We need the end piece for a delta robot's carbon rods, two per rod, 2,400 a year. Zero is the pin's axis, where the rod hinges.

On the pin sit two small bearings, together 5 mm wide, in the flattened end of a shaft. That end is 4.4 mm thick and 10 mm high, stops 5 mm beyond the pin, and becomes a full 10 mm round 14 mm from the pin on the other side. The rod swings 39° each way on the pin. The pin and its bush are 4.98 mm across and are bonded into your piece on both sides of the bearings. The pin's head seats 6 mm from the middle, and the bush ends 6.35 mm out on the other side, where it must stand proud.

The rod is a tube, 10 mm outside and 8 mm inside, and its end lies 15 mm from the pin. It is joined for good and carries 125 N, pull or push. Fitters shouldn't have to watch which way round the piece goes.

The piece has to straddle a shaft end and close a tube, so it is a fork with a spigot, in 6061. The spigot is turned from 15 mm bar, and the fork is then milled to 12 mm square.

The slot is 6 mm wide, which clears the bearings by 0.5 mm a side, and a vee across the nose leads in. It runs straight through and ends 13 mm from the pin, so the fork clears the shaft to 43° and fits either way round. The nose ends 5.5 mm past the pin, with 5 mm radii. Two 3 mm cheeks carry the pin in 5 mm holes. The round bar takes a little off their outer corners, which leaves about 38 mm² beside the hole, so 125 N gives 3.3 MPa.

The tube stops on a shoulder at 15 mm. The spigot is 7.85 mm across and 14 mm long, with 0.075 mm of glue round it. A 2.5 mm vent lets the air out as the tube goes on.

The part in FreeCAD (millimetres):

```python
"""Fork. Along z from its pin, which is along x; it is symmetric both ways."""

import FreeCAD as App
import Part
from FreeCAD import Vector

LEAD_IN = 0.3
FORK_SIDE, FORK_BAR, FORK_NOSE, FORK_NOSE_R, FORK_SHOULDER = 12, 15, 5.5, 5, 15
FORK_SLOT, SLOT_LEAD_IN = 6, 0.5  # 0.5 clear of the bearings on each side
FORK_SLOT_END = 13  # straight through at its full depth, so that a fork fits either way round and clears the cross shaft to 43 deg of side swing
SPIGOT_D = 7.85
SPIGOT_L = 14
VENT_D = 2.5
PIN_HOLE = 5


def turned(*outline):
    """The half section of a round piece, from (radius, z) corners."""
    points = [Vector(r, 0, z) for r, z in outline]
    return Part.Face(Part.makePolygon(points + points[:1]))


def fork_outline():
    tip, spigot = FORK_SHOULDER + SPIGOT_L, SPIGOT_D / 2
    return [(0, -FORK_NOSE), (FORK_BAR / 2, -FORK_NOSE), (FORK_BAR / 2, FORK_SHOULDER - 0.5), (FORK_BAR / 2 - 0.5, FORK_SHOULDER), (spigot, FORK_SHOULDER), (spigot, tip - 0.5), (spigot - 0.5, tip), (0, tip)]


half = FORK_SIDE / 2
fork = turned(*fork_outline()).revolve(Vector(0, 0, 0), Vector(0, 0, 1), 360)

side = Part.makeBox(FORK_SIDE, FORK_SIDE, 30 + FORK_NOSE, Vector(-half, -half, -FORK_NOSE))
nose_edges = [e for e in side.Edges if abs(e.CenterOfMass.z + FORK_NOSE) < 1e-6 and abs(e.CenterOfMass.x) < 1e-6]
fork = fork.common(side.makeFillet(FORK_NOSE_R, nose_edges))

r = FORK_SLOT / 2
y = -FORK_SIDE
low_left, high_left = Vector(-r, y, -FORK_SLOT_END), Vector(-r, y, FORK_SLOT_END - r)
low_right, high_right = Vector(r, y, -FORK_SLOT_END), Vector(r, y, FORK_SLOT_END - r)
slot = Part.Wire([
    Part.LineSegment(low_left, high_left).toShape(),
    Part.Arc(high_left, Vector(0, y, FORK_SLOT_END), high_right).toShape(),
    Part.LineSegment(high_right, low_right).toShape(),
    Part.LineSegment(low_right, low_left).toShape(),
])
fork = fork.cut(Part.Face(slot).extrude(Vector(0, 2 * FORK_SIDE, 0)))

# a vee across the nose leads into the slot
v = FORK_SLOT / 2 + SLOT_LEAD_IN
vee = Part.makePolygon([
    Vector(v, y, -FORK_NOSE),
    Vector(0, y, -FORK_NOSE + v),
    Vector(-v, y, -FORK_NOSE),
    Vector(0, y, -FORK_NOSE - v),
    Vector(v, y, -FORK_NOSE),
])
fork = fork.cut(Part.Face(vee).extrude(Vector(0, 2 * FORK_SIDE, 0)))

fork = fork.cut(Part.makeCylinder(PIN_HOLE / 2, FORK_SIDE, Vector(-half, 0, 0), Vector(1, 0, 0)))
for side in (1, -1):
    fork = fork.cut(Part.makeCone(PIN_HOLE / 2 + LEAD_IN, PIN_HOLE / 2, LEAD_IN, Vector(side * half, 0, 0), Vector(-side, 0, 0)))

fork = fork.cut(Part.makeCylinder(VENT_D / 2, FORK_SHOULDER + SPIGOT_L))  # lets the tube's air out as it is bonded

result = fork.removeSplitter()
Part.show(result)
```
